A pilot's camera tilts by hand between two metal cheeks, and must then hold its angle and be shielded from vibration. Design the piece between its left side and the left cheek. Datum: the tilt axis, y aft and z up, in mm.

- Camera side and cheek are 1 apart. The camera's side is 8 x 19, less a chamfer of 1 at top and bottom, centred on the axis, and an M2 screw runs along the axis.
- The cheek has a pocket 2 deep, open to the front, with corners (2.7, −2.5), (6, 3.3), (11.7, 3.3), (17.8, 9.2) and (15, 11.9).
- Inside it a window goes through the remaining 4, with corners (−2.5, 4), (11, 4), (16.2, 9.2), (14, 10.8) and (0.5, 10.2).
- A stop lug on the cheek fills (4, −1.5), (4, −5.5), (6, −4.5), (7.5, −0.4) and (6.6, 1.6).
- Tilt 0 to 40° up; hold 0.007 N m.
- Outdoors; 1,500 a year.

One soft piece can give both friction and damping, so I mould it in silicone. The layer against the camera is 1.3 mm thick in a gap of 1 mm. With the 2 mm behind it in the pocket, the 0.3 mm squeeze is 9% strain, about 0.2 MPa. Below the pocket the layer bears straight on the cheek, and the same squeeze is 23%, about 0.5 MPa. Over the window nothing backs the pad, so I count no grip there. That leaves roughly 55 mm² of camera side at the lower pressure and 45 mm² at the higher: 11 N at about 4 mm from the axis and 23 N at about 6 mm. With a friction coefficient of 0.5 that should give about 0.09 N m, over ten times the need. A test must confirm it.

The pad mustn't turn with the camera. A 2 mm step fills the cheek's pocket with 0.4 mm play, and a plug goes 2 mm further into the window with 0.1 mm play. Both hold it without glue.

The rear edge is cut back to clear the stop lug by about 0.4 mm. The screw passes through a 2.2 mm hole. Steps, plug and hole all face along the tilt axis, so a simple two-plate mould forms them.

The part in CadQuery (millimetres):

```python
"""Left camera pad. The tilt axis lies at y = -69, z = 19.5, and x = 0 is the camera's middle."""

import cadquery as cq

PIVOT = (-69, 19.5)
M2_HOLE = 2.2
CHEEK_X = 11
CHEEK_POCKET = 2
CAMERA_GAP = 20
CHEEK_WINDOW = [(-71.5, 23.5), (-58, 23.5), (-52.8, 28.7), (-55, 30.3), (-68.5, 29.7)]
CHEEK_SEAT = [(-90, 17), (-66.3, 17), (-63, 22.8), (-57.3, 22.8), (-51.2, 28.7), (-54, 31.4), (-90, 30)]
CAMERA_PAD = [(-78.5, 10), (-68, 10), (-65.4, 13), (-65.4, 18.3), (-62.3, 22.2), (-57.6, 22.2), (-51.4, 28.7), (-54.1, 31.2), (-77, 30.2), (-82.5, 19)]
PAD_SQUEEZE = 0.3  # each pad is so much thicker than its room, and grips the camera
PAD_PLUG = 2


def side(x):
    """The plane of outlines (y, z), at x."""
    return cq.Workplane("YZ", origin=(x, 0, 0))


def shape(points, radius, x):
    """An outline through corners (y, z), rounded by radius, at x."""
    wire = cq.Wire.makePolygon([cq.Vector(x, y, z) for y, z in points], close=True)
    return side(x).add(wire.fillet2D(radius, wire.Vertices())).toPending()


def make_right_camera_pad():
    pad = shape(CAMERA_PAD, 2, CHEEK_X).extrude(CAMERA_GAP / 2 - PAD_SQUEEZE - CHEEK_X)
    seat = (
        shape(CHEEK_SEAT, 1.8, CHEEK_X)
        .offset2D(-0.4)
        .extrude(CHEEK_POCKET)
        .intersect(shape(CAMERA_PAD, 2, CHEEK_X).extrude(CHEEK_POCKET))
    )
    plug = shape(CHEEK_WINDOW, 1, CHEEK_X + CHEEK_POCKET).offset2D(-0.1).extrude(PAD_PLUG)
    hole = side(0).moveTo(*PIVOT).circle(M2_HOLE / 2).extrude(2 * CHEEK_X)
    return pad.union(seat).union(plug).cut(hole)


result = make_right_camera_pad().mirror("YZ")
```
